- Pivot on which a gripping jaw swivels in its arm, in the tongs of a forging manipulator. 40 a year.
- Datum: the arm's lower face, square to the pin.
- Arm: two ears with 60 mm bores, 274.3 mm over their outer faces. Both faces have a flat 112 mm boss with two M12 threads, 21 mm deep, on a 90 mm circle.
- Jaw: a tongue 130 mm thick between the ears, bore 60.2 mm, swivelling 21° each way.
- Load: 131 kN across the pin at every grip, and up to 10 kN m that tips the jaw along the pin, square to that force.
- Close to billets at forging heat; scale, no grease.
- Jaws are changed on site, from one side.

With the tipping moment, one ear carries about 82 kN, and the pin bends with some 4.5 kN m in its middle. On 60 mm that is 4,500,000 / 21,200 = 212 MPa. This asks for 42CrMo4, hardened and ground, which also resists wear from dry scale.

The shank is 59.92 mm, so it slides into the arm by hand, and is exactly as long as the arm is thick: its far end stands flush. A 2 mm bevel there leads it through three bores.

A flange of 112 × 8 mm, turned in one with the shank, fills the boss. Two M12 bolts through it keep the pin from falling out and from turning in the arm, so the movement stays in the jaw. The bolts are reached from one side, and a stuck pin has to come out from there too: scale will jam it, and the flange, just as wide as the boss, leaves no edge to pull on. So the flange has two M12 threads right through, on the 90 mm circle, a quarter turn from the bolt holes. The pin's own two bolts, 25 mm long, are screwed in there and press it 17 mm off the boss; bars behind the flange then draw it on.

It is turned from bar; only the two 13.5 mm bolt holes and the two threaded ones are drilled. In a plain corner between shank and flange, the grinding wheel would leave a radius, which would hold the flange off the boss. So the shank has an undercut there, 2 mm wide and 0.3 mm deep, with its corner rounded by 0.3 mm against cracks in hardening.

The part in CadQuery (millimetres):

```python
"""Jaw pin."""

import math
import cadquery as cq

T3 = 3.04
T38 = 38.1
RUN = 0.08  # a running shaft is this much under its bore
CLEAR = {6: 6.6, 8: 9, 10: 11, 12: 13.5, 16: 17.5, 20: 22, 24: 25}
BIG_PIN_D = 60
HOUSING_Z = 141
TONG_PLAY = 0.8
ARM_Z = HOUSING_Z - TONG_PLAY - T3 - T38


def ring(d, count, start=0.5):
    angles = [2 * math.pi / count * (k + start) for k in range(count)]
    return [(d / 2 * math.cos(a), d / 2 * math.sin(a)) for a in angles]


ARM_GRIP = 2 * (ARM_Z + T38)  # the arm's thickness, over its outer faces
JAW_CAP, JAW_CAP_BOLTS, JAW_CAP_JACKS = (112, 8), ring(90, 2, 0), ring(90, 2)  # the jacks stand a quarter turn from the bolts
UNDERCUT = (2, 0.3)  # width and depth; the grinding wheel runs out in it


def make_jaw_pin():
    (cap, thick), (wide, deep), shank = JAW_CAP, UNDERCUT, BIG_PIN_D - RUN
    pin = (  # its flange is bolted under the arm
        cq.Workplane("XZ")
        .moveTo(0, -thick)
        .lineTo(cap / 2 - 1.5, -thick)
        .lineTo(cap / 2, 1.5 - thick)
        .lineTo(cap / 2, 0)
        .lineTo(shank / 2, 0)
        .tangentArcPoint((shank / 2 - deep, deep), relative=False)
        .lineTo(shank / 2 - deep, wide)
        .lineTo(shank / 2, wide)
        .lineTo(shank / 2, ARM_GRIP - 2)
        .lineTo(BIG_PIN_D / 2 - 2, ARM_GRIP)
        .lineTo(0, ARM_GRIP)
        .close()
        .revolve(360, (0, 0), (0, 1))
    )
    pin = (
        pin.faces("<Z")
        .workplane(origin=(0, 0, 0))
        .pushPoints(JAW_CAP_BOLTS)
        .hole(CLEAR[12])
    )
    return (
        pin.faces("<Z")
        .workplane(origin=(0, 0, 0))
        .pushPoints(JAW_CAP_JACKS)
        .hole(12)  # M12 right through: the pin's own bolts press it off the boss
    )


result = make_jaw_pin()
```
